Each end of a belt-driven linear module needs a housing for its pulley. Datum: x outward from the rail's end, y from its centre line, z over the deck.

- Rail end: M4 threads at y = ±6.5, z = 10 and 30.5. Two 6 mm guide shafts stick out 2.5 mm at y = ±15, z = 40.
- Pulley: 25 mm over its flanges, 21 wide, axis at x = 25, z = 31, on an 8 mm axle in two 22 x 7 bearings. Their outer faces lie at y = ±23. Spacers on the axle, 5.5 mm long, stand between them and the pulley and keep them from sliding inward.
- Belt: 15 wide, entering at z = 21 and 41.
- Side plates or a motor mount fit on faces at y = ±21, by M4 screws 17.5 to each side of the axis and 12 above and below it. They hold the bearings in.
- A cover fits on the outer end at x = 48.5, by M3 screws at y = ±17, z = 31.
- The belt pulls the axle toward the rail with up to 780 N.
- 20 a year; the deck is at z = 0.

At 20 a year this is a milled block of 6061, 48.5 x 42 x 44 mm, standing 3 mm clear of the deck. A 26 mm chamber, open at the top, bottom and outer end, lets the pulley drop in before its axle. It leaves two 8 mm cheeks and a 5 mm wall at the rail.

Both bearing seats are one 22 mm bore through the cheeks, so they are in line without a second setting. Each bearing sits 5 mm deep, 4.5 of it past the lead-in: 390/(22 × 4.5) = 3.9 MPa. A lead-in on each side helps it in.

The belt's pull presses the block onto the rail, so four M4 screws through the thin wall are enough. Two 18 mm wide windows in that wall pass the belt. Blind seats of 6.3 mm, 3 deep, take the ends of the guide shafts. The M4 side threads run through the cheeks, and the M3 threads lie in the middle of the cheeks' thickness.

CAD program (build123d, mm):

```python
"""End block. x = 0 lies on the rail's end. Both bearing seats are one bore."""

from build123d import *

X = Vector(1, 0, 0)
Y = Vector(0, 1, 0)
SIDES = (-1, 1)
PITCH = {3: 0.5, 4: 0.7, 5: 0.8, 6: 1.0}
CLEAR = {3: 3.4, 4: 4.5, 5: 5.5, 6: 6.6}
LEAD_IN = 0.5
SLOT_Z = 19
PORTS = [(s * 6.5, z) for z in (10, 30.5) for s in SIDES]
GUIDE_Y = 15
GUIDE_Z = 40
END_L, BLOCK_W, BLOCK_Z0, BLOCK_Z1, AXIS_Z = 50, 42, 3, 47, 31
LID_T, LID_SCREW_Y, LID_TAP = 1.5, 17, 6
BLOCK_L = END_L - LID_T
AXIS_X = END_L / 2
BLOCK_WALL, CHAMBER_W, WINDOW_W = 5, 26, 18
UPPER_WINDOW_Z, LOWER_WINDOW_Z, LOWER_WINDOW_H = 37, 22, 7
GUIDE_SEAT_D, GUIDE_SEAT_DEPTH = 6.3, 3
PLATE_HOLES = [(s * 17.5, SLOT_Z - AXIS_Z) for s in SIDES]
MOUNT_HOLES = PLATE_HOLES + [(x, -z) for x, z in PLATE_HOLES]  # upper pair
BEARING_D = 22


def brick(xs, ys, zs, mode=Mode.ADD):
    """A box between the limits given."""
    with Locations((min(xs), min(ys), min(zs))):
        Box(abs(xs[1] - xs[0]), abs(ys[1] - ys[0]), abs(zs[1] - zs[0]), align=Align.MIN, mode=mode)


def span(size, middle=0):
    return middle - size / 2, middle + size / 2


def rods(points, way, d, length, mode=Mode.ADD):
    """A cylinder from each point along way."""
    with Locations(*[Plane(p, z_dir=way) for p in points]):
        Cylinder(d / 2, length, align=(Align.CENTER, Align.CENTER, Align.MIN), mode=mode)


def holes(points, way, d, depth):
    rods(points, way, d, depth, Mode.SUBTRACT)


def sinks(points, way, d):
    """A 90 degree countersink or lead-in, d across at the face."""
    with Locations(*[Plane(p, z_dir=way) for p in points]):
        Cone(d / 2, 0, d / 2, align=(Align.CENTER, Align.CENTER, Align.MIN), mode=Mode.SUBTRACT)


def tapped(points, way, size, depth):
    """Blind threads, with the core drilled three pitches further."""
    holes(points, way, size, depth)
    holes(points, way, size - PITCH[size], depth + 3 * PITCH[size])


with BuildPart() as block:
    brick((0, BLOCK_L), span(BLOCK_W), (BLOCK_Z0, BLOCK_Z1))
    brick((BLOCK_WALL, BLOCK_L), span(CHAMBER_W), (BLOCK_Z0, BLOCK_Z1), Mode.SUBTRACT)
    with BuildSketch(Plane.YZ):
        with Locations((0, BLOCK_Z1)):
            RectangleRounded(WINDOW_W, 2 * (BLOCK_Z1 - UPPER_WINDOW_Z), 2.5)
        with Locations((0, LOWER_WINDOW_Z)):
            RectangleRounded(WINDOW_W, LOWER_WINDOW_H, 2.5)
    extrude(amount=BLOCK_WALL, mode=Mode.SUBTRACT)
    holes([(0, y, z) for y, z in PORTS], X, CLEAR[4], BLOCK_WALL)
    holes([(0, s * GUIDE_Y, GUIDE_Z) for s in SIDES], X, GUIDE_SEAT_D, GUIDE_SEAT_DEPTH)
    holes([(AXIS_X, -BLOCK_W / 2, AXIS_Z)], Y, BEARING_D, BLOCK_W)
    holes([(AXIS_X + x, -BLOCK_W / 2, AXIS_Z + z) for x, z in MOUNT_HOLES], Y, 4, BLOCK_W)
    for s in SIDES:
        sinks([(AXIS_X, s * BLOCK_W / 2, AXIS_Z)], -s * Y, BEARING_D + 2 * LEAD_IN)
    tapped([(BLOCK_L, s * LID_SCREW_Y, AXIS_Z) for s in SIDES], -X, 3, LID_TAP)

result = block.part
```
